Where a robot's cable pack leaves the turret and starts up the arm, a clamp has to hold it clear of the moving parts. This part carries that clamp. The turret offers an upright milled pad, 38 mm high, with four M12 threads in a row at ±13 and ±39 mm from the middle. The clamp's foot is 66 × 22 mm with two 5.5 mm holes at ±27 mm; it sits 140 mm above the row, facing outward. Allow for a 100 N pull in any direction as the arm moves. The hall is dusty and damp, and 300 are wanted each year.

Pad and clamp face the same way, so a flat plate joins them and no bend is needed. I laser-cut it from 6 mm S235 and tap the two clamp threads in a jig; 6 mm gives an M5 screw more than a diameter of thread.

An inward pull of 100 N bends the plate over the pad's top edge, 121 mm below the clamp. There it is 112 mm wide, so the stress is 12.1 N·m over 672 mm³, about 18 MPa. An outward pull is harder on it, since only the screws hold the plate back: it bends at their row, 140 mm below the clamp, where the four holes leave 58 mm of width. That makes 14 N·m over 348 mm³, about 40 MPa, still far below the steel's yield point of 235 MPa, and the clamp moves only a fraction of a millimetre.

Above the screws the plate tapers to 76 mm, which still backs the whole 66 mm foot. Its lower edge stops 18 mm below the screw row, inside the pad. Four 13.5 mm holes take the M12 screws. The corners are rounded by 8 mm, since hoses and hands pass close by, and the plate is powder coated with its threads masked.

The model, in CadQuery:

```python
"""Pack bracket."""

import cadquery as cq

CLEARANCE = {3: 3.4, 4: 4.5, 5: 5.5, 6: 6.6, 8: 9, 10: 11, 12: 13.5, 16: 18, 20: 22}


def both_sides(points):
    """The points and their mirror images across the y axis."""
    return [*points, *((-p[0], *p[1:]) for p in reversed(points))]


CLAMP_SCREWS = [(-27, 0), (27, 0)]
PACK_PAD_SCREWS = [(x, 0) for x in (-39, -13, 13, 39)]
BRACKET_THICKNESS = 6
PACK_CLAMP_HEIGHT = 140

shape = both_sides([(56, -18), (56, 30), (38, PACK_CLAMP_HEIGHT + 16)])

result = (
    cq.Workplane("XY")
    .polyline(shape)
    .close()
    .extrude(BRACKET_THICKNESS)
    .edges("|Z")
    .fillet(8)
    .faces(">Z")
    .workplane(origin=(0, 0, 0))
    .pushPoints(PACK_PAD_SCREWS)
    .hole(CLEARANCE[12])
    .faces(">Z")
    .workplane(origin=(0, 0, 0))
    .pushPoints([(x, PACK_CLAMP_HEIGHT) for x, _ in CLAMP_SCREWS])
    .hole(5)
)
```
